We need the piece that holds a cylinder's fixed rod to its end plate without forcing the rod into line. The rod has to find its own position, at least 0.4 mm any way sideways, yet rattle no more than 0.15 mm endwise.

From the plate's inner face outward, the hole is 11 mm for the first 5 mm and then 15 mm. A key slot crosses the outer face with its floor 14 mm from the inner face, and nothing may stand above that floor. The rod's end, 14.5 mm across, lies on the inner face and takes the push itself. It has an M6 thread for a socket screw with a head 10 across and 6 high, which must end up fully tight. The pull is 844 N, reversing up to 3,000 times an hour.

A tight screw and a loose joint fit together if the collar is clamped to the rod and only the plate has play. So the shank is 5.1 long in a 5 mm hole: the screw pulls it hard against the rod's end, and 0.1 of end play is left over.

Shank and flange are 10 and 14 across, which gives 0.5 all round in both steps of the hole. The screw hole is only 6.2, so the collar cannot sit far off the rod's axis and use up that float. But the fillet below an M6 head can reach 6.8 across, 0.6 more than the hole: a sharp mouth would bear on that fillet and keep the head from seating. So the hole is countersunk there to 7 across, 0.4 deep.

The flange is 2.5 thick. The pull shears it over π x 10 x 2.5 = 79 mm², at 11 MPa. With the screw's head the stack ends at 13.6, just under the slot's floor.

I turn it from tempered 42CrMo4, for a hard-wearing shoulder, and blacken it. The shank's end and the shoulder are cut in one chucking, because the distance between them is the end play.

The part in CadQuery (millimetres):

```python
"""Anchor collar. Screwed tight to the rod's end at z = 0, and loose in the rear plate: it takes the pull, while the rod's own end takes the push, and lets the rod follow the bore."""

import cadquery as cq

PLATE_T = 16
ANCHOR_HOLE_D, ANCHOR_SINK_D, ANCHOR_SINK = 11, 15, 11  # for the rod's collar
ANCHOR_FLOAT, ANCHOR_PLAY = 0.5, 0.1  # what the rod keeps with its screw tight, radially and endwise
COLLAR_BORE, COLLAR_FLANGE, COLLAR_SHANK, COLLAR_EDGE = 6.2, 2.5, PLATE_T - ANCHOR_SINK + ANCHOR_PLAY, 0.3
COLLAR_MOUTH_D = 7  # clears the fillet under the screw's head, which can reach 6.8


def half_section(points):
    """The sketch of a turned piece, from (diameter, z) corners."""
    return cq.Workplane("XZ").polyline([(d / 2, z) for d, z in points]).close()


shank, flange, top = ANCHOR_HOLE_D - 2 * ANCHOR_FLOAT, ANCHOR_SINK_D - 2 * ANCHOR_FLOAT, COLLAR_SHANK + COLLAR_FLANGE
collar = half_section([
    (COLLAR_BORE, 0), (shank - 2 * COLLAR_EDGE, 0), (shank, COLLAR_EDGE), (shank, COLLAR_SHANK), (flange, COLLAR_SHANK),
    (flange, top - COLLAR_EDGE), (flange - 2 * COLLAR_EDGE, top),
    (COLLAR_MOUTH_D, top), (COLLAR_BORE, top - (COLLAR_MOUTH_D - COLLAR_BORE) / 2),
]).revolve(360, (0, 0, 0), (0, 1, 0))

result = collar
```
